Anticlockwise propeller (seen from above) for a toy quadcopter; 120,000 a year. Datum: top of the drive post, on the rotor's axis, z up, mm.

- Lift 0.54 N at 6,280 rpm on 7.5 mN m; the drive can reach 11.5 mN m.
- Post: 3.8 across at its top, widening by 0.7° a side, with two flats 3.0 apart over the top 3.5.
- A 1.7 tapping screw enters the post's top; its head is 3.2 across, 1.4 high.
- A trim cap sits at z 1.2: foot 7.9 across, bore 5.5, 2.2 deep.
- The pod's fixed neck, 6.8 across, ends at z -6.6; the rotor floats 0.15 either way.
- A flat wall can come within 70.4 of the axis.
- It will hit furniture and fingers.
- A clockwise one looks alike. This one's places on the craft carry a single small dimple.

A larger disc needs less power for the same lift, so the blades use nearly all the room: 69.4 mm radius, 1 mm inside the wall's line.

I choose polypropylene because it bends on a hit where a stiffer plastic would chip. At 6 mm radius the blade is about 7.7 mm wide and 1.5 mm thick; half the lift acting 42 mm further out gives 0.27 x 42 / 1.7 mm³, about 7 MPa, there. The blade is widest, 16 mm, at 44 mm radius. Its angle falls from about 25° at 20 mm to 13° there, as the air meets it faster further out.

The hub's socket follows the post and its flats with 0.05 mm of play, so the flats drive and the screw only clamps a 1.2 mm web. The screw's head lies in a 5.6 mm spigot that grips the trim cap. The hub's foot stays 0.45 mm above the neck at worst.

One pip under each blade matches the craft's mark.

CAD program (CadQuery, mm):

```python
"""Propeller A. The origin is the middle of the hub's underside, 6 mm below the brief's datum, the top of the drive post.
Only the drive socket counts z from the craft's floor, where the post's top is at 39 and the hub's underside at 33."""

import math
import cadquery as cq

PIPS, PIP_D, PIP_PITCH = {"A": 1, "B": 2}, 1.2, 2.6  # each hand's mark, under its blades and on the belly at its arms
DRAFT = math.tan(math.radians(0.7))
CLEAR = 1.9
LEAD_IN = 0.3
POST_R, POST_TOP, POST_PLAY, FLATS, FLATS_Z = 1.9, 39, 0.05, 3, 35.5  # the wheel's post drives the propeller by two flats, and takes its screw
HUB_Z = 33
HUB_R = 4.1
HUB_HIGH = 7.2
SPIGOT_D = 5.6
SPIGOT_HIGH = 2.2
HEAD_ROOM, BLADE_PIP_Y = 3.5, 12
BLADE_ROWS = [  # radius; leading edge x, z; trailing edge x, z; thickness. z from the hub's underside
    (2.4, -2.2, 5.9, 2.2, 2.9, 1.7), (6, -3.4, 6.5, 3.3, 2.7, 1.5), (12, -4.5, 7.1, 4.1, 2.5, 1.3), (20, -5.8, 7.5, 4.9, 2.5, 1.2),
    (28, -7.1, 7.6, 6.1, 2.8, 1.1), (36, -7.9, 7.7, 7.3, 3.5, 1), (44, -8, 7.8, 7.6, 4.1, 1), (52, -7.4, 7.7, 7.3, 4.5, 0.95),
    (58, -6.5, 7.6, 6.6, 4.7, 0.9), (63, -5.5, 7.5, 5.6, 5, 0.9), (66.5, -4.2, 7.3, 4.2, 5.4, 0.85), (68.6, -2.6, 7, 2.6, 5.9, 0.8), (69.4, -1.2, 6.7, 1.2, 6.2, 0.8)]
BLADE_LAND, CAMBER, BLADE_SECTIONS, HUB_WIDEST = 0.6, 0.045, 36, 4.4


def post(x, y, d, end, root):
    """A drafted boss or core pin, d across at its free end, with its root above."""
    high = root - end
    return cq.Workplane(obj=cq.Solid.makeCone(d / 2, d / 2 + high * DRAFT, high, cq.Vector(x, y, end)))


def turned(points):
    """A body of revolution about the upright axis, from (radius, z) points."""
    return cq.Workplane("XZ").polyline(points).close().revolve(360, (0, 0), (0, 1))


def even(rows, count):
    """Rows at even steps on curves through the given ones that never overshoot them."""
    steps = [math.hypot(b[0] - a[0], max(abs(v - u) for u, v in zip(a[1:], b[1:]))) for a, b in zip(rows, rows[1:])]
    rates = [[(v - u) / h for u, v in zip(a, b)] for a, b, h in zip(rows, rows[1:], steps)]
    slopes = [rates[0], *([2 * p * q / (p + q) if p * q > 0 else 0 for p, q in zip(a, b)] for a, b in zip(rates, rates[1:])), rates[-1]]
    out = []
    for i in range(count):
        s, k = i * sum(steps) / (count - 1), 0
        while k < len(steps) - 1 and s > steps[k]:
            s, k = s - steps[k], k + 1
        t, h = s / steps[k], steps[k]
        out.append([(1 + 2 * t) * (1 - t) ** 2 * a + t * (1 - t) ** 2 * h * p + t * t * (3 - 2 * t) * b + t * t * (t - 1) * h * q
                    for a, b, p, q in zip(rows[k], rows[k + 1], slopes[k], slopes[k + 1])])
    return out


def drive_socket():
    """The socket for the wheel's tapered post with its two flats, z from the floor."""
    r = POST_R + POST_PLAY
    taper = turned([(0, HUB_Z), (r + (POST_TOP - HUB_Z) * DRAFT, HUB_Z), (r, POST_TOP), (0, POST_TOP)])
    x, z0, z1 = FLATS / 2 + POST_PLAY + 0.04, FLATS_Z + LEAD_IN, POST_TOP + 0.1
    flat = (
        cq.Workplane("XZ")
        .polyline([(x, z0), (3, z0), (3, z1), (x - (z1 - z0) * DRAFT, z1)])
        .close()
        .extrude(3, both=True)
    )
    return taper.cut(flat).cut(flat.mirror("YZ"))


def blade_line(row, offset):
    """A cambered line across the blade: offset 1 is its upper face, -1 its lower."""
    y, x0, z0, x1, z1, thick = row
    slope = (z1 - z0) / (x1 - x0)
    lift = lambda t: offset * (BLADE_LAND / 2 + (thick * math.hypot(1, slope) - BLADE_LAND) * 2 * t * (1 - t)) + 4 * CAMBER * (x1 - x0) * t * (1 - t)
    a, m, b = [cq.Vector(x0 + (x1 - x0) * t, y, z0 + (z1 - z0) * t + lift(t)) for t in (0, 0.5, 1)]
    return [a, m * 2 - (a + b) * 0.5, b]


def blade():
    sections = []
    for row in even(BLADE_ROWS, BLADE_SECTIONS):
        upper, lower = blade_line(row, 1), blade_line(row, -1)
        sections.append(cq.Wire.assembleEdges([
            cq.Edge.makeBezier(upper),
            cq.Edge.makeLine(upper[2], lower[2]),
            cq.Edge.makeBezier(lower[::-1]),
            cq.Edge.makeLine(lower[0], upper[0]),
        ]))
    return cq.Workplane(obj=cq.Solid.makeLoft(sections))


# Turns anticlockwise, seen from above. Its screw's head lies in the spigot, under the spinner.
top = HUB_HIGH + SPIGOT_HIGH
one_blade = blade()
propeller = (
    turned([(0, 0), (HUB_R - 0.6, 0), (HUB_R - 0.15, 0.8), (HUB_R, HUB_WIDEST), (HUB_R - 0.15, HUB_HIGH), (SPIGOT_D / 2, HUB_HIGH),
            (SPIGOT_D / 2, top - LEAD_IN), (SPIGOT_D / 2 - LEAD_IN, top), (0, top)])
    .union(one_blade)
    .union(one_blade.rotate((0, 0, 0), (0, 0, 1), 180))
    .cut(drive_socket().translate((0, 0, -HUB_Z)))
    .cut(turned([(0, 0), (POST_R + 0.5, 0), (POST_R, 0.5), (0, 0.5)]))
    .cut(cq.Workplane("XY").circle(CLEAR / 2).extrude(top))
    .cut(post(0, 0, HEAD_ROOM, HUB_HIGH, top))
)

for k in range(PIPS["A"]):
    for s in (-1, 1):
        propeller = propeller.union(post(0, s * (BLADE_PIP_Y + k * PIP_PITCH), PIP_D, 3.8, 5))

result = propeller
```
